Under the camera of a training drone the nose is open between two side plates. Close it with a chin that also stops the camera when it is level.

All sizes run from the camera's pivot, on the centre plane. A fixed 4.5 mm metal bar crosses 15.9 mm ahead and 13.8 below; the chin hangs on it and on nothing else. The side plates' rims leave 12.3 mm each side of centre. At the bar they are notched, 7 mm wide and open below, out to 14 mm. The camera's round hood spans 3 to 13 mm ahead of the pivot, and when level its underside is 10.5 mm below.

Stay above 19.4 mm below the pivot, where the side plates end, and within 22 mm ahead of it. A branch can strike the chin with 130 N. It goes on before the second side plate. 1,000 a year; grit, wet grass, frost.

It has to take a blow and grip a bar, which suits TPU: it deforms, passes the load on and recovers.

Two ears, from 8 to 14 mm off centre, are pressed onto the bar from its end. Their bore is 4.1 mm, 0.4 less than the bar, so they grip without a screw. At 130 N each ear bears on 6 × 4.5 mm, or 2.4 MPa. Their outer ends lie in the side plates' notches, which keep the chin from swinging round the bar.

The body is a shallow tray 23.6 mm wide, with a 1.1 mm floor and a 3.6 mm high edge that stiffens it. It clears the rims by 0.5 mm a side.

A tapered post, 3.2 mm at its foot, rises to 10.5 mm below the pivot, 9 mm ahead of it. The hood comes to rest on it when the camera is level.

It is injection moulded, with a side core for the bar's bore. A 6.4 × 2.4 mm slot goes through the floor under the bar.

The part in CadQuery (millimetres):

```python
"""Chin. The camera's pivot is at x = 0, y = -74.5, z = 34.4; forward is -y and up is +z."""

import cadquery as cq

SHUT_OFF = 3  # draft of textured walls, and where steel shuts on steel
TPU_GRIP = 0.4  # a hole in TPU is this much smaller than what it grips
TIE_D = 4.5
TIES = [(-57, 38.5), (-90.4, 20.6)]
SOCKET_D = 6.6
CHIN = [(11.8, -79, 6), (11.8, -92, 3), (4.5, -95, 10)]
CHIN_Z, CHIN_T, CHIN_RIM, CHIN_EAR, CHIN_SLOT, CHIN_STOP = 15.4, 1.1, 19, (8, 14), (6.4, 2.4, -90.1), (2.6, -83.5)
PIVOT_Z = 34.4
HOOD_D = 21


def both_sides(half):
    return [*half, *[(-p[0], *p[1:]) for p in reversed(half)]]


def outline(points, z):
    """A polygon at height z; the third number rounds that corner."""
    wire = cq.Wire.makePolygon([(p[0], p[1], z) for p in reversed(points)], close=True)
    for x, y, r in points:
        corner = min(wire.Vertices(), key=lambda v: (v.X - x) ** 2 + (v.Y - y) ** 2)
        wire = wire.fillet2D(r, [corner])
    return wire


y, z = TIES[1]
chin = (
    cq.Workplane("XY")
    .add(outline(both_sides(CHIN), CHIN_Z))
    .toPending()
    .extrude(CHIN_RIM - CHIN_Z, taper=SHUT_OFF)
)
pocket = (
    cq.Workplane("XY")
    .add(outline(both_sides(CHIN), CHIN_Z + CHIN_T))
    .toPending()
    .offset2D(-CHIN_T - 0.4)
    .extrude(CHIN_RIM - CHIN_Z - CHIN_T)
)
chin = chin.cut(pocket)

# ears that grip the bar, which is the second of TIES
r = SOCKET_D / 2
for start in (-CHIN_EAR[1], CHIN_EAR[0]):
    ear = (
        cq.Workplane("YZ", origin=(start, 0, 0))
        .polyline([(y - r - 0.1, CHIN_Z), (y + r + 0.1, CHIN_Z), (y + r - 0.1, z + r), (y - r + 0.1, z + r)])
        .close()
        .extrude(CHIN_EAR[1] - CHIN_EAR[0])
        .edges("|X and >Z")
        .fillet(r - 0.3)
    )
    chin = chin.union(ear)

# stops the camera level
stop = (
    cq.Workplane("XY", origin=(0, CHIN_STOP[1], CHIN_Z + CHIN_T))
    .circle((CHIN_STOP[0] + 0.6) / 2)
    .extrude(PIVOT_Z - HOOD_D / 2 - CHIN_Z - CHIN_T, taper=2)
)
chin = chin.union(stop)

bar = cq.Workplane("YZ", origin=(0, y, z)).circle((TIE_D - TPU_GRIP) / 2).extrude(15, both=True)
chin = chin.cut(bar)

w, length, at = CHIN_SLOT
slot = cq.Workplane("XY", origin=(0, at, CHIN_Z)).rect(w, length).extrude(CHIN_T)
chin = chin.cut(slot)

result = chin
```
